Design the deck that six battery packs stand on in a cargo drone; 60 a year. The origin is the deck's centre.

Each pack weighs 14 kg and is 216 × 238 mm in plan, 231 mm wide over its side strakes. They stand in three rows at x = 0 and ±233, two packs to a row, end to end along y with 12 mm between them. At each end the cage has a middle opening, 347 mm wide between two posts. The middle packs must slide out through it along y. Legs and posts bar the way of the outer packs, which must then slide across to the middle and out the same way. Once all are in, they must not wander sideways.

A 25 mm strap with sewn end loops holds each row down. Rubber buffers between the packs take M4 screws, 72 mm either side of each row's middle. A 12 mm grommet for a cable sits at (−21, 0).

The deck is welded onto two 20 mm tubes along x, at y = ±148. On the diagonals stand 25 mm legs, their axes 440 mm from the centre. A 5 g landing puts 690 N under each pack. Wet at times.

The packs must slide out at both ends, the outer ones by way of the middle, but not off the sides, so I make a flat deck with a lip folded up along each outer side and nothing at the ends or between the rows. The lips are 16 mm high and 699 mm apart inside, which leaves the three rows about 1 mm of play each side.

5052 sheet, 2 mm thick, bends without cracking and welds well. Laser and brake need no tooling, which suits 60 a year.

At each end of a row a 5 mm slot leaves a bar 8 mm wide at the deck's edge, and the strap's loop goes round it.

Forty-eight slots of 60 × 20 mm save about 0.3 kg and let water drain. None lies between 110 and 195 mm from the middle, so the deck is whole where it rests on the floor tubes. The deck ends at y = ±256, about 40 mm short of the legs.

CAD program (build123d, mm):

```python
"""Battery tray."""

from functools import cache
from build123d import *

PACK_W = 216
PACK_PITCH = 233
TRAY_T, TRAY_BEND, TRAY_W, TRAY_L, TRAY_LIP, LIP_L = 2, 2, 703, 512, 16, 464
STRAP_W = 25
STRAP_SLOT_W = 5
STRAP_BAR = 8
ROW_PLACES = (-PACK_PITCH, PACK_PITCH, 0)
TRAY_SLOTS, TRAY_SLOT = [(row + x, y) for row in ROW_PLACES for x in (-62, 62) for y in (-205, -100, -60, -20, 20, 60, 100, 205)], (60, 20)
BUFFERS = [(row + x, 0) for row in ROW_PLACES for x in (-72, 72)]  # they keep the two packs of a row apart
HOOK_LEAD_X = -21
HOOK_LEAD_HOLE = 12
CLEAR = {3: 3.4, 4: 4.5, 5: 5.5, 6: 6.6}


def channel(plane, width, height):
    """The section of a sheet folded up at both sides."""
    with BuildSketch(plane) as section:
        RectangleRounded(width, 2 * height, TRAY_BEND + TRAY_T, align=(Align.CENTER, Align.MIN))
        with Locations((0, height)):
            RectangleRounded(width - 2 * TRAY_T, 2 * (height - TRAY_T), TRAY_BEND, mode=Mode.SUBTRACT)
            Rectangle(2 * width, 2 * height, align=(Align.CENTER, Align.MIN), mode=Mode.SUBTRACT)
    return section.sketch


@cache
def make_battery_tray():
    """One flat deck with open ends: the packs slide out through the cage's middle openings."""
    with BuildPart() as tray:
        extrude(channel(Plane.XZ, TRAY_W, TRAY_LIP), LIP_L / 2, both=True)
        with BuildSketch():
            RectangleRounded(2 * PACK_PITCH + PACK_W, TRAY_L, 10)
        extrude(amount=TRAY_T)
        with BuildSketch():
            with Locations(*TRAY_SLOTS):
                SlotOverall(*TRAY_SLOT)
            with Locations(*[(row, side * (TRAY_L / 2 - STRAP_BAR - STRAP_SLOT_W / 2)) for row in ROW_PLACES for side in (-1, 1)]):
                SlotOverall(STRAP_W + 2 + STRAP_SLOT_W, STRAP_SLOT_W)
            with Locations((HOOK_LEAD_X, 0)):
                Circle(HOOK_LEAD_HOLE / 2)
            with Locations(*BUFFERS):
                Circle(CLEAR[4] / 2)
        extrude(amount=TRAY_T, mode=Mode.SUBTRACT)
    return tray.part


result = make_battery_tray()
```
